Under the body of a racing quadcopter lies a shallow bay with the flight electronics. This part closes it from below and comes off for repairs.

Datum: midpoint of the four rotors, x left, y aft, in mm.

- It is screwed to eight posts with M3 threads, at (±29, ±53) and (±27.5, ±71).
- Two upright bulkheads stand in it with tabs 7 wide and 1.5 thick, at (±12.5, ±79). The tabs reach 1.5 deep.
- Above it, at (±25, ±62), are four M3 screws with heads 5.7 across. They must come out with this part in place, so that a broken rotor arm can be changed.
- The ground lies 10 below the posts' ends when the aircraft stands on its legs.
- It takes knocks from grass and stones.
- Yearly number: 3,000.

Nothing is mounted on this cover, so eight screws open the whole bay. It is a flat plate of 1.5 mm phenolic laminate, routed in one set-up. With screw heads 1.65 mm high beneath it, 6.85 mm of ground clearance is left.

The plate is 166 mm long and about 70 mm wide at the posts, and draws in to 50 mm between them, where it only covers the bay. Holes of 6.5 mm at the four arm screws let a 5.7 mm head and its key through.

The tab slots are 1.7 mm wide with round ends, which a cutter can make and a square tab can enter. Windows take out weight and leave a spine 8 mm wide. They also let in grit, which I accept in a bay that has to stay light.

The model, in build123d:

```python
"""Bottom deck."""

from build123d import *

DECK_T = 1.5
M3_HOLE = 3.2
WINDOW_R, OUTLINE_R = 1.2, 3
ROOT_POST = (25, 62)
ROOT_SCREWS = [(29, 53), (27.5, 71)]  # the two posts under an arm: each takes a screw of the arm from above and one of this deck from below
BOTTOM_OUTLINE = [(27, -83), (33, -70), (35, -51), (25, -39.5), (25, 39.5), (35, 50), (32.5, 73), (27, 83)]
BOTTOM_WINDOWS = [
    [(4, -56), (4, -73), (17, -73), (20, -60)],
    [(4, -24), (4, -50), (20, -44), (20, -32)],
    [(4, -6.5), (4, -20), (11, -17), (11, -10), (22, -9), (22, -6.5)],
    [(4, 11), (4, -3), (21.5, -3), (21.5, 11)],
    [(4, 22), (21.5, 22), (21.5, 38), (15, 53), (4, 48)],
    [(12, 59.5), (19.5, 52), (22, 42), (24.5, 44), (23, 55), (14, 62)],
    [(4, 56), (10, 65), (17, 68), (17, 73), (4, 73)],
]
SERVICE_HOLE = 6.5  # under each arm's third screw, so that an arm is changed with the deck on
BULKHEAD_Y = 79
TAB_X, TAB_W, TAB_PLAY = 12.5, 7, 0.2


def both(*points):
    """Points of the left side with their twins on the right."""
    return [(side * x, y) for x, y in points for side in (1, -1)]


def whole(half):
    """A symmetric outline from its left half."""
    return half + [(-x, y) for x, y in reversed(half) if x]


def fore_and_aft(*points):
    return [(x, end * y) for x, y in both(*points) for end in (-1, 1)]


def rounded(points, radius):
    """A face with straight edges and rounded corners."""
    area = sum(a[0] * b[1] - b[0] * a[1] for a, b in zip(points, points[1:] + points[:1]))
    face = Face(Wire.make_polygon(points if area > 0 else points[::-1]))
    return face.fillet_2d(radius, face.vertices()) if radius else face


def cut_windows(windows):
    for points in windows:
        for side in (1, -1):
            add(rounded([(side * x, y) for x, y in points], WINDOW_R), mode=Mode.SUBTRACT)


def cut_holes(points, d):
    with Locations(*points):
        Circle(d / 2, mode=Mode.SUBTRACT)


def cut_tab_slots():
    with Locations(*fore_and_aft((TAB_X, BULKHEAD_Y))):
        SlotCenterToCenter(TAB_W + TAB_PLAY, DECK_T + TAB_PLAY, mode=Mode.SUBTRACT)


ROOT_POSTS = fore_and_aft(ROOT_POST)
SHORT_POSTS = fore_and_aft(*ROOT_SCREWS)

with BuildPart() as deck:
    with BuildSketch():
        add(rounded(whole(BOTTOM_OUTLINE), OUTLINE_R))
        cut_windows(BOTTOM_WINDOWS)
        cut_tab_slots()
        cut_holes(SHORT_POSTS, M3_HOLE)
        cut_holes(ROOT_POSTS, SERVICE_HOLE)
    extrude(amount=DECK_T)

result = deck.part
```
